This hatch closes the electronics bay on an exoskeleton's back and is the therapist's control panel. Measure sideways from the middle, positive to the wearer's left, and up from the lower edge of the bay's opening, which is 114 × 313 mm with 6 mm corners.

M3 threads stand at ±45, heights −7 and 320. Cover and hatch are both long pieces whose length may scatter. Handle tubes leave 65 mm each side of the middle.

Fit these: 22 mm emergency stop at 0, 139, struck with the palm; 13 × 19.2 mm switch at −40, 139; 16 mm button at −42, 92; cord grommet for a 6 mm hole at 40, 146. A hand controller, 76 wide, 26 thick and 140 tall, must stand from height 272 and lift out upward. Its cord leaves the bottom centre; its keys are 52 wide and start 22 mm up. Boards behind the lower part need air. Sixty a year, indoors.

So many openings and a pocket in one piece suit powder-printed PA12, which needs no tool for 60 a year.

The plate is 124 × 341 × 3 mm. That covers the opening and stays 3 mm inside the handle tubes. A rim 6 mm deep locates it with 0.5 mm clearance. The screw holes are slots 4.6 mm long, which take up 1.6 mm of length scatter; the rim takes up only 1 mm. Printed PA12 scatters by about 0.3%, so 1 mm on each piece and 2 mm between the two. As drawn, a hatch can jam in the opening or miss its threads. Before it is made, the rim needs 1.2 mm clearance at top and bottom, and the slots must be 5.2 mm long.

Two ribs, 9 mm deep, cross the plate 22 mm above and below the stop button to stiffen it against a blow.

The controller stands in a holster 45 mm deep inside, with 0.5 mm free at each side and in front. Its front wall is cut away 56 mm wide round the keys, so it bears on the controller's rim. A 12 mm slot through floor and front lets the cord out. Twelve slots, each 41 × 4 mm, ventilate the lower part.

The part in build123d (millimetres):

```python
"""Back hatch. Carries stop button, main switch, knee release, vents and the hand controller's holster.
Heights (z) are 206 more here than in the brief; x runs to the wearer's left and y backward, and the plate lies on the cover at y = 205"""

import math
from build123d import *

BACK_Y = 205
BACK_WALL = 2
HATCH_HALF, HATCH_Z, HATCH_T, OPENING_HALF, OPENING_Z = 62, (192, 533), 3, 57, (206, 519)
HATCH_Y = BACK_Y + HATCH_T
HATCH_SCREWS = [(x, z) for x in (-45, 45) for z in (199, 526)]
HATCH_SLOT = 4.6  # length of its screws' slots, which take up 1.6 of the scatter between two long printed pieces
REMOTE = (76, 140, 26)
REMOTE_Z = 478
HOLSTER_H = 45
STOP_AT = (0, 345)
CORD_AT = (40, 352)
CORD_HOLE = 6
SWITCH_AT = (-40, 345)
SWITCH_CUT = (13, 19.2)
RELEASE_AT, RELEASE_D = (-42, 298), 16  # knee release button
CLEARANCE = {2.5: 2.9, 3: 3.4, 4: 4.5, 5: 5.5, 6: 6.6, 8: 9}
Y = Vector(0, 1, 0)
Z = Vector(0, 0, 1)
CUT = Mode.SUBTRACT


def outline(corners):
    """A sketch through corners (u, v) or (u, v, radius)."""
    points, ends = [Vector(*c[:2]) for c in corners], []
    for k, corner in enumerate(corners):
        back, on = (points[k - 1] - points[k]).normalized(), (points[(k + 1) % len(points)] - points[k]).normalized()
        r, half = corner[2] if len(corner) > 2 else 0, math.radians(back.get_angle(on)) / 2
        ends.append([points[k] + way * r for way in (back / math.tan(half), (back + on).normalized() * (1 / math.sin(half) - 1), on / math.tan(half))])
    with BuildSketch(mode=Mode.PRIVATE) as sketch:
        with BuildLine():
            for before, arc in zip(ends[-1:] + ends, ends):
                if (before[2] - arc[0]).length > 1e-6:
                    Line(before[2], arc[0])
                if (arc[0] - arc[2]).length > 1e-6:
                    ThreePointArc(*arc)
        make_face()
    return sketch.sketch


def oblong(u0, u1, v0, v1, r=0):
    return outline([(u0, v0, r), (u1, v0, r), (u1, v1, r), (u0, v1, r)])


def fore_aft(sketch, y0, y1, mode=Mode.ADD):
    """Extrudes a sketch in x, z."""
    extrude(Plane.XZ.offset(-y0) * sketch, y1 - y0, dir=Y, mode=mode)


def upward(sketch, z0, z1, mode=Mode.ADD):
    """Extrudes a sketch in x, y."""
    extrude(Plane.XY.offset(z0) * sketch, z1 - z0, dir=Z, mode=mode)


def turned(profile, mode=Mode.ADD):
    """Revolves corners (diameter, z) about z."""
    return revolve(Plane.XZ * outline([(c[0] / 2, *c[1:]) for c in profile]), Axis.Z, mode=mode)


def facing(point, way):
    return Plane(point, z_dir=way).location


def stepped(mouths, way, steps):
    """Holes from each mouth along way, through (diameter, depth) steps."""
    tool = turned([(0, 0), *steps, (0, steps[-1][1])], Mode.PRIVATE)
    add([facing(mouth, way) * tool for mouth in mouths], mode=CUT)


def drilled(mouths, way, d, depth, lead=0):
    stepped(mouths, way, [(d + 2 * lead, 0), *[(d, lead)] * bool(lead), (d, depth)])


def at_y(y, points):
    return [(u, y, v) for u, v in points]


def grid(width, height, centre=(0, 0)):
    return [(centre[0] + u * width / 2, centre[1] + v * height / 2) for u in (-1, 1) for v in (-1, 1)]


KEYPAD = (52, 40, 42)

(w, _, t), (z0, z1), wall, rim = REMOTE, OPENING_Z, BACK_WALL, OPENING_HALF - 0.5
with BuildPart() as part:
    fore_aft(oblong(-HATCH_HALF, HATCH_HALF, *HATCH_Z, 8), BACK_Y, HATCH_Y)
    chamfer(part.faces().sort_by(Axis.Y)[-1].edges(), 1)
    fore_aft(oblong(-rim, rim, z0 + 0.5, z1 - 0.5, 6) - oblong(2 - rim, rim - 2, z0 + 2.5, z1 - 2.5, 4), BACK_Y - 6, BACK_Y)
    for z in (STOP_AT[1] - 22, STOP_AT[1] + 22):
        fore_aft(oblong(-rim, rim, z - 1.5, z + 1.5), BACK_Y - 9, BACK_Y)
    upward(oblong(-w / 2 - 3, w / 2 + 3, HATCH_Y - 1, HATCH_Y + t + 3.5, 1), REMOTE_Z - wall, REMOTE_Z + HOLSTER_H)
    upward(oblong(-w / 2 - 0.5, w / 2 + 0.5, HATCH_Y, HATCH_Y + t + 0.5), REMOTE_Z, REMOTE_Z + HOLSTER_H, CUT)
    keys = KEYPAD[0] / 2 + 2  # the holster bears on the controller's rim, clear of the keys
    fore_aft(oblong(-keys, keys, REMOTE_Z + 14, REMOTE_Z + 2 * HOLSTER_H, 6), HATCH_Y + t, HATCH_Y + t + 4, CUT)
    upward(oblong(-6, 6, HATCH_Y + 7, HATCH_Y + t + 4), REMOTE_Z - wall, REMOTE_Z + HOLSTER_H, CUT)
    for d, holes in ((22.3, [STOP_AT]), (RELEASE_D + 0.3, [RELEASE_AT]), (CORD_HOLE, [CORD_AT])):
        drilled(at_y(HATCH_Y, holes), -Y, d, HATCH_T)
    r = CLEARANCE[3] / 2
    for screw in HATCH_SCREWS:
        fore_aft(Pos(screw) * oblong(-r, r, -HATCH_SLOT / 2, HATCH_SLOT / 2, r), BACK_Y, HATCH_Y, CUT)
    fore_aft(outline([grid(*SWITCH_CUT, SWITCH_AT)[k] for k in (0, 1, 3, 2)]), BACK_Y, HATCH_Y, CUT)
    for k in range(6):
        for way in (1, -1):
            fore_aft(oblong(way * 4, way * 45, 222 + 9 * k, 226 + 9 * k, 1.9), BACK_Y, HATCH_Y, CUT)

result = part.part
```
